- Closes the rear of a motor housing against dust and splash water, and keeps loose leads off a turning nut.
- Datum: the housing's rear face, z rearward, x and y from the axis. The housing is 86.5 mm across there.
- Its mouth has 40 mm radius, broken by four bosses of 7.2 mm radius at (±23.3, ±39.4).
- On those bosses sit screw heads, 7 mm across and 4 mm high, which stay accessible.
- M4 threads for the cover: (±39, ±23).
- The leads behind the cover carry 230 V. The housing is earthed and its rear face is bare metal; the cover is to be earthed through it.
- A foam gasket, 1.5 mm thick and 43.1 mm in outer radius, is to be squeezed to 1 mm.
- The turning shaft ends at z = 0. Its nut and washer reach 8 mm radius, from z = -9.5.
- A fixed sensor's back face lies at z = -10, between 11.5 and 16 mm radius.
- No load but the gasket's. 10,000 a year.

One die casting in A380 can hold plate, pilot and collar at final size, so nothing is machined; it is tumbled and painted, with the four lands at its screws masked. Bare metal there earths the cover on the housing.

- The plate is 3 mm thick. Its inside is recessed by 1 mm over the gasket and left full on the outer side of the four screws. Those lands meet the housing and stop the squeeze at 1 mm, however hard the screws are tightened.
- The recess also leaves 1 mm between plate and shaft end.
- Four corner notches of 3.9 mm radius clear the 7 mm screw heads by 0.4 mm.
- A low ring fits between the housing's four bosses with 0.2 mm to spare and centres the cover.
- A collar of 13 mm inner radius reaches to z = -9.4. It stands 5 mm clear of the washer and 0.6 mm off the sensor, too narrow a gap for a 1 mm lead.
- Ring and collar have draft, and so have the plate's edge, notches, screw holes and recess, which would drag in the die with straight walls. Theirs is 2°, taken off the metal so that no clearance shrinks: 0.1 mm over the plate's 3 mm. The recess opens toward the housing, like ring and collar; edge, notches and holes give way toward the outside, which leaves the lands their full width round the screws.

CAD program (build123d, mm):

```python
"""Rear cover."""

import math
from build123d import *

HALF = 44.5  # half the frame size, and the height of the axis
REAR_AT = 128
COVER_AT = 200
LENGTH = 203
REAR_L = COVER_AT - REAR_AT
LOBE_OUT, LOBE_ALONG = 39, 23  # centres of the eight lobes
BULGE_HALF = 16  # the sides' bulge is measured this far from their middle
FULL = dict(corner=1.5, bulge=2.2, pad_r=2)  # section of housing and cover
DRAFT = 1
REAR_EDGE = 0.5
TIE_ALONG, TIE_OUT = 23.3, 39.4  # the housing's four bosses, where the heads of its tie screws sit
TIES = [(i * TIE_ALONG, j * TIE_OUT) for j in (1, -1) for i in (1, -1)]
SIDE_LOBES = [(i * LOBE_OUT, j * LOBE_ALONG) for j in (1, -1) for i in (1, -1)]
TIE_BOSS_R = 7.2
TIE_NOTCH_R = 3.9
SHROUD_R, SHROUD_T, SHROUD_AT = 13, 1.3, 190.6  # a collar in the cover, 0.6 off the sensor, shuts the leads out from the turning nut
COVER_GAP = 1
COVER_GASKET_R = 43.1
PLATE_DRAFT = 2  # of the plate's edge, notches, screw holes and recess, taken off the metal


def tan(degrees):
    return math.tan(math.radians(degrees))


def profile(points, radius=0):
    """Half a section through the z axis, from (r, z) points; a third number rounds that corner."""
    with BuildSketch() as sketch:
        Polygon(*[p[:2] for p in points], align=None)
        for r, z, *own in points:
            if own or radius:
                fillet(sketch.vertices().sort_by_distance((r, z))[0], own[0] if own else radius)
    return Plane.XZ * sketch.sketch


def bulge_radius(bulge):
    return (BULGE_HALF**2 + bulge**2) / (2 * bulge)


def section(half, corner, bulge, pad_r):
    """The body's outline: a round core, three bulged sides, a flat top, and two lobes on each."""
    lobe = half - LOBE_OUT
    flank, core = LOBE_ALONG + lobe, half + corner
    with BuildSketch() as side:
        with Locations((half - bulge_radius(bulge), 0)):
            Circle(bulge_radius(bulge))
        Rectangle(HALF + 1, 2 * LOBE_ALONG, align=(Align.MIN, Align.CENTER), mode=Mode.INTERSECT)
        Rectangle(LOBE_OUT, 2 * flank, align=(Align.MIN, Align.CENTER))
        with Locations((LOBE_OUT, LOBE_ALONG), (LOBE_OUT, -LOBE_ALONG)):
            Circle(lobe)
        fillet([v for v in side.vertices() if v.X > LOBE_OUT + 0.1 and 1 < abs(v.Y) < LOBE_ALONG], 3)
    with BuildSketch() as outline:
        Circle(core)
        Rectangle(2 * LOBE_OUT - 2, 2 * LOBE_OUT - 2, mode=Mode.INTERSECT)
        with PolarLocations(0, 3, 180, 270):
            add(side.sketch)
        with Locations((0, half / 2)):
            RectangleRounded(2 * flank, half, pad_r or lobe)
        fillet([v for v in outline.vertices()
                if abs(math.hypot(v.X, v.Y) - core) < 0.01 and abs(min(abs(v.X), abs(v.Y)) - flank) < 0.01], 1.5)
    return outline.sketch


def full_half(z, edge):
    """Half width of the drafted housing, z behind its front face."""
    return HALF - (z - edge) * tan(DRAFT)


def plate_outline(z):
    """The plate's edge and notches at that height; their draft gives way toward the outside."""
    give, notch = z * tan(PLATE_DRAFT), 20
    notch_r = TIE_NOTCH_R + give
    beside = notch / 2 - notch_r
    with BuildSketch() as outline:
        add(section(full_half(REAR_L, REAR_EDGE) - give, **FULL))
        with GridLocations(2 * (TIE_ALONG + beside), 2 * (TIE_OUT + beside), 2, 2):  # for the tie screws' heads
            RectangleRounded(notch, notch, notch_r, mode=Mode.SUBTRACT)
    return outline.sketch


thick, pilot = LENGTH - COVER_AT, math.hypot(*TIES[0]) - TIE_BOSS_R - 0.2
with BuildPart() as cover:
    loft([Pos(0, 0, z) * plate_outline(z) for z in (0, thick)], ruled=True)
    with Locations(*SIDE_LOBES):
        Cone(4.5 / 2, 4.5 / 2 + thick * tan(PLATE_DRAFT), thick, align=(Align.CENTER, Align.CENTER, Align.MIN), mode=Mode.SUBTRACT)
    for z in (0, COVER_GAP):  # the gasket's seat, wider toward the housing; the lobes round the screws stay as stops
        give = (COVER_GAP - z) * tan(PLATE_DRAFT)
        with BuildSketch(Plane.XY.offset(z)):
            Rectangle(2 * HALF, 2 * (BULGE_HALF + give))
            Rectangle(2 * (LOBE_OUT - 6 + give), 2 * HALF)
            Circle(COVER_GASKET_R + 0.05 + give)
    loft(ruled=True, mode=Mode.SUBTRACT)
    revolve(profile([(pilot, COVER_GAP), (pilot - 0.15, -1.5), (pilot - 0.6, -2), (pilot - 2, -2), (pilot - 2.3, COVER_GAP)]), Axis.Z)
    rim = SHROUD_AT - COVER_AT
    revolve(profile([(SHROUD_R, rim), (SHROUD_R + SHROUD_T, rim), (SHROUD_R + SHROUD_T + 0.3, COVER_GAP), (SHROUD_R - 0.55, COVER_GAP)]), Axis.Z)

result = cover.part
```
